Design the frame behind the right battery hatch of a survey drone. Datum: x outboard from the centreline, y aft of the body's leading edge, z up from the chord plane, in mm.

- The hatch is 223 × 144, centred at x 391.5, y 233, in a 1 mm belly skin. It needs a seat for a 2.6 × 1.5 foam gasket.
- A spar's front face stands at y 308.5.
- Two packs, 206 × 80 × 42 and 1.35 kg each, go in through the hatch. The front one sits at (318, 150, 4), and must be supported at 4 g and stopped outboard. Two plywood ribs, at x 300 and 412, also bear it from below, as far aft as y 154.9. The rear one sits at (391, 230.8, 12.6), outboard end 2 degrees down, and needs end stops.
- Hold two power sockets, 22 × 10 × 20 long, mouths outboard at x 340 and 438, y 290, z -8. Their solder cups and leads leave behind.
- Hold one charging socket, 8 × 6 × 20, mouth at (286, 260, -21).
- 150 a year.

Ledge, stops and socket holders all follow a curved skin, and 150 a year would not pay for a mould. One piece printed in PA12 nylon does it all.

The flange is bonded under the skin and runs aft to the spar. Its ledge reaches 3 mm inside the hatch's edge, with a step for the gasket. A 1.5 mm wall rises from the ledge to z -17, exactly the underside of the front pack. It therefore serves as the sill that helps carry the pack's 53 N at 4 g.

A post stops the front pack with 0.8 mm of end play, and has a 3 mm lead-in because the pack slides past it. Two stops, each 20 mm wide, stand about 1.5 and 2.5 mm off the tilted rear pack's ends.

The sockets sit in sleeves with 1.4 mm walls and 0.1 mm for adhesive. Each sleeve's back has a window for cups and leads. Blocks tie the two large sleeves to the spar, against the pull of unplugging.

The model, in build123d:

```python
"""Right battery box. It is built as the left one and mirrored, so outboard is towards -x here; y and z are as in the brief."""

import functools
import math
from bisect import bisect
from build123d import *

JOINT, TIP = 550, 1650
ROWS = [
    (0, 0, 570, 80, 40, 15, 0.24, 0.15),  # x, leading edge, trailing edge (None: on TAIL_LINE), height over and under the chord, nose radius, slope of the upper and of the lower face at the tail
    (130, 8, 563, 77, 39, 14, 0.24, 0.15),
    (220, 22, 550, 72, 37, 13, 0.235, 0.145),
    (305, 42, 529, 64, 34, 12, 0.225, 0.135),
    (390, 67, 502, 54, 29, 10, 0.21, 0.12),
    (475, 92, 468, 42, 22, 8, 0.19, 0.105),
    (520, 106, 451, 35, 18, 7, 0.175, 0.095),
    (560, 118, 443, 31, 15, 6, 0.165, 0.088),
    (606, 132, None, 28, 13, 5, 0.15, 0.08),
    (780, 184, None, 24.5, 10.5, 4, 0.125, 0.065),
    (1000, 250, None, 20.5, 9, 3.5, 0.125, 0.065),
    (1252, 325, None, 17, 7.5, 3, 0.125, 0.065),
    (1338, 353, None, 15.5, 7, 3, 0.125, 0.065),
    (1424, 388, None, 14, 6.5, 3, 0.125, 0.065),
    (1511, 428, None, 12, 6, 2.8, 0.125, 0.065),
    (1597, 475, None, 9.5, 5.3, 2.6, 0.125, 0.065),
    (TIP, 509, None, 8, 4.8, 2.5, 0.125, 0.065),
]
TAIL_LINE = (606, 448), (TIP, 609)
TAIL_EDGE = 0.6  # half the thickness of the trailing edge
TAIL_FLAT, TAIL_TAPER = 74, 0.022  # the flat faces ahead of it: their width at the joint, and its loss a mm of span
CREST = 0.38  # where each section has its full height, as a share of its curved part
SKIN = 1.0
BOND = 0.1  # bond line under a skin
LINING = SKIN + BOND
BATTERY_HATCH = (391.5, 233, 223, 144, 0)
SEAM = 0.7
LEDGE = 3
FLANGE = 6
LEDGE_DEPTH = 3.5
GASKET_FLOOR = 2.1
WALL = 1.5  # printed walls
PLATE = 2
JOINER_Y = 323
SPAR_BOX = 25  # clear between the two webs of the centre spar
SPAR_FRONT = JOINER_Y - SPAR_BOX / 2 - PLATE
PACK = (206, 80, 42)
PACK_AT = (318, 150, 4), (391, 230.8, 12.6)  # the front pack slides inboard and forward from the hatch, which puts the balance point 3.5 % of the mean chord ahead of the neutral point
PACK_LEAD_IN = 3
PACK_END_PLAY = 0.8
PACK_STOP_Y = (250, 270)
PACK_STOP_TOP = 3
SOCKET_Y, SOCKET_Z, PACK_SOCKET_X, SMALL_SOCKET_Z = 290, -8, (340, 438), -21  # their mouths face outboard
XT90 = (22, 10, 20, 16)
BUTTON_PLUG = (8, 6, 20, 7)


def along(line, x):
    """The y of a straight line in plan at x."""
    (x0, y0), (x1, y1) = line
    return y0 + (y1 - y0) * (x - x0) / (x1 - x0)


def between(rows, x):
    """A row's values at any x, on curves that pass through the rows and never overshoot them."""
    i = min(bisect([r[0] for r in rows], abs(x)), len(rows) - 1) - 1
    rate = lambda j, c: (rows[j + 1][c] - rows[j][c]) / (rows[j + 1][0] - rows[j][0])

    def slope(j, c):
        a, b = rate(j - 1, c) if j else 0, rate(min(j, len(rows) - 2), c)
        return 2 * a * b / (a + b) if a * b > 0 else 0

    h = rows[i + 1][0] - rows[i][0]
    t = (abs(x) - rows[i][0]) / h
    return [(1 + 2 * t) * (1 - t) ** 2 * rows[i][c] + t * (1 - t) ** 2 * h * slope(i, c) + t * t * (3 - 2 * t) * rows[i + 1][c] + t * t * (t - 1) * h * slope(i + 1, c) for c in range(1, len(rows[0]))]


@functools.cache
def station(x):
    return between([(*r[:2], r[2] or along(TAIL_LINE, r[0]), *r[3:]) for r in ROWS], x)


def height(x, y, side):
    """The aerofoil: how far its upper (side 1) or lower (-1) face lies from the chord. A round nose runs into a flat tail."""
    lead, trail, top, bottom, nose, top_slope, bottom_slope = station(x)
    peak, slope = (top, top_slope) if side > 0 else (bottom, bottom_slope)
    flat = TAIL_FLAT - max(abs(x) - JOINT, 0) * TAIL_TAPER
    run = trail - flat - lead
    v, w = 1 - max(y - lead, 0) / run, 1 - CREST
    if v <= 0:
        return TAIL_EDGE + slope * (trail - y)
    a = TAIL_EDGE + slope * flat
    b = a / 2 + slope * run
    n = math.sqrt(2 * nose * run) - a - b
    c = (peak / math.sqrt(CREST) - a - b * w - n * w**7) / (w**2 - w**7)
    return math.sqrt(1 - v) * (a + b * v + c * v**2 + (n - c) * v**7)


def rise(x, y, side):
    return (height(x, y + 1e-4, side) - height(x, y - 1e-4, side)) / 2e-4


def level(x, y, depth=0, side=-1):
    """The z of the surface that lies depth under the outer face."""
    return side * (height(x, y, side) - depth * math.hypot(1, rise(x, y, side)))


def slab(x0, x1, y0=-300, y1=900, z0=-300, z1=300):
    return Solid.make_box(x1 - x0, y1 - y0, z1 - z0, Plane((x0, y0, z0)))


def frame_of(hatch):
    return Pos(hatch[0], hatch[1]) * Rot(0, 0, hatch[4])


def outline(hatch, grow=0, radius=0):
    """A hatch's outline in plan, grown all round."""
    face = Face.make_rect(hatch[2] + 2 * grow, hatch[3] + 2 * grow)
    return frame_of(hatch) * (face.fillet_2d(radius, face.vertices()) if radius else face)


def prism(face, z0=-150, z1=150):
    return Solid.extrude(Pos(0, 0, z0) * face, (0, 0, z1 - z0))


def edges_of(x0, x1, y0, y1):
    return (x0 + x1) / 2, (y0 + y1) / 2, x1 - x0, y1 - y0, 0


def inside(hatch, depth, grow=2, side=-1):
    """Over a hatch and grow round it: all that lies more than depth inside the lower (or upper) face."""
    w, l, wires = hatch[2] + 2 * grow, hatch[3] + 2 * grow, []
    across, lengthwise = max(round(w / 20), 4), max(round(l / 12), 6)
    for i in range(across + 1):
        plan = [(frame_of(hatch) * Pos(w * (i / across - 0.5), l * (k / lengthwise - 0.5))).position for k in range(lengthwise + 1)]
        points = [Vector(p.X, p.Y, level(p.X, p.Y, depth, side)) for p in plan]
        far = [points[-1], plan[-1] - Vector(0, 0, 120 * side), plan[0] - Vector(0, 0, 120 * side), points[0]]
        wires.append(Wire([Edge.make_spline(points, parameters=list(range(len(points)))), *map(Edge.make_line, far, far[1:])]))
    return Solid.make_loft(wires)


def layer(hatch, face, outer, inner, grow=2, side=-1):
    """The piece of belly (or back) within face, between two depths."""
    return (prism(face, z1=100) & inside(hatch, outer, grow, side)) - inside(hatch, inner, grow + 1, side)


def ring(outer, inner):
    return Face(outer.outer_wire(), [inner.outer_wire()])


def ledge(hatch, flange=None):
    """A frame that is bonded under the skin round a hatch, with a step for the gasket."""
    grow = 2 if flange else FLANGE + 2
    rim = layer(flange or hatch, ring(outline(flange) if flange else outline(hatch, FLANGE), outline(hatch, -LEDGE)), LINING, LEDGE_DEPTH, grow)
    return rim - (prism(outline(hatch, SEAM)) - inside(hatch, GASKET_FLOOR))


def coaming(hatch, top):
    """Walls that stand on a ledge."""
    return prism(ring(outline(hatch, WALL - LEDGE), outline(hatch, -LEDGE)), z1=top) & inside(hatch, LEDGE_DEPTH - 0.5)


PACK_FLOOR = PACK_AT[0][2] - PACK[2] / 2
PACK_STOPS = [PACK_AT[1][0] + k * (PACK[0] / 2 + 2) for k in (-1, 1)]


@functools.cache
def make_left_battery_box():
    """The hatch's frame. The front pack lies on its sill, and the rear one between two stops. The sockets are bonded into sleeves that lie along the span, open behind for solder cups and leads."""
    x, y, w, l, _ = BATTERY_HATCH
    sill, rear, stop = y - l / 2 + LEDGE, y + l / 2 - LEDGE, PACK_AT[0][0] + PACK[0] / 2 + PACK_END_PLAY
    sleeves = [*((Pos(sx, SOCKET_Y, SOCKET_Z), XT90) for sx in PACK_SOCKET_X), (Pos(PACK_STOPS[0], sum(PACK_STOP_Y) / 2, SMALL_SOCKET_Z), BUTTON_PLUG)]
    sleeve = lambda place, size, grow, more=0: place * slab(-size[2] - more, 0, -size[0] / 2 - grow, size[0] / 2 + grow, -size[1] / 2 - grow, size[1] / 2 + grow)
    with BuildPart() as box:
        add([slab(sx - XT90[2], sx, rear, SPAR_FRONT - BOND, z1=SOCKET_Z + XT90[1] / 2) for sx in PACK_SOCKET_X])
        with BuildSketch(Plane.XY.offset(PACK_FLOOR + 10)):
            Polygon((stop, sill - LEDGE - FLANGE), (stop + 4, sill - LEDGE - FLANGE), (stop + 4, sill), (stop + 2, sill), (stop, sill - PACK_LEAD_IN), align=None)
        extrude(amount=-40)
        for face, k in zip(PACK_STOPS, (-1, 1)):
            with BuildSketch(Plane.XZ.offset(-PACK_STOP_Y[0])):
                back, foot = x + k * w / 2, PACK_STOP_TOP - 12
                Polygon((face, PACK_STOP_TOP), (face, foot), (x + k * (w / 2 - LEDGE), foot - 5), (x + k * (w / 2 - LEDGE), -40), (back, -40), (back, PACK_STOP_TOP), align=None)
            extrude(amount=PACK_STOP_Y[0] - PACK_STOP_Y[1])
        add(inside(BATTERY_HATCH, LEDGE_DEPTH - 0.5, FLANGE + 2), mode=Mode.INTERSECT)
        add(ledge(BATTERY_HATCH, edges_of(x - w / 2 - FLANGE, x + w / 2 + FLANGE, y - l / 2 - FLANGE, SPAR_FRONT - BOND)))
        add(coaming(BATTERY_HATCH, PACK_FLOOR))
        for place, size in sleeves:
            add(sleeve(place, size, WALL, WALL))
            add([sleeve(place, size, BOND, BOND), sleeve(place, size, -1, 2 * WALL)], mode=Mode.SUBTRACT)
    return box.part


part = make_left_battery_box()

with BuildPart() as twin:
    add(part.mirror(Plane.YZ))

result = twin.part
```
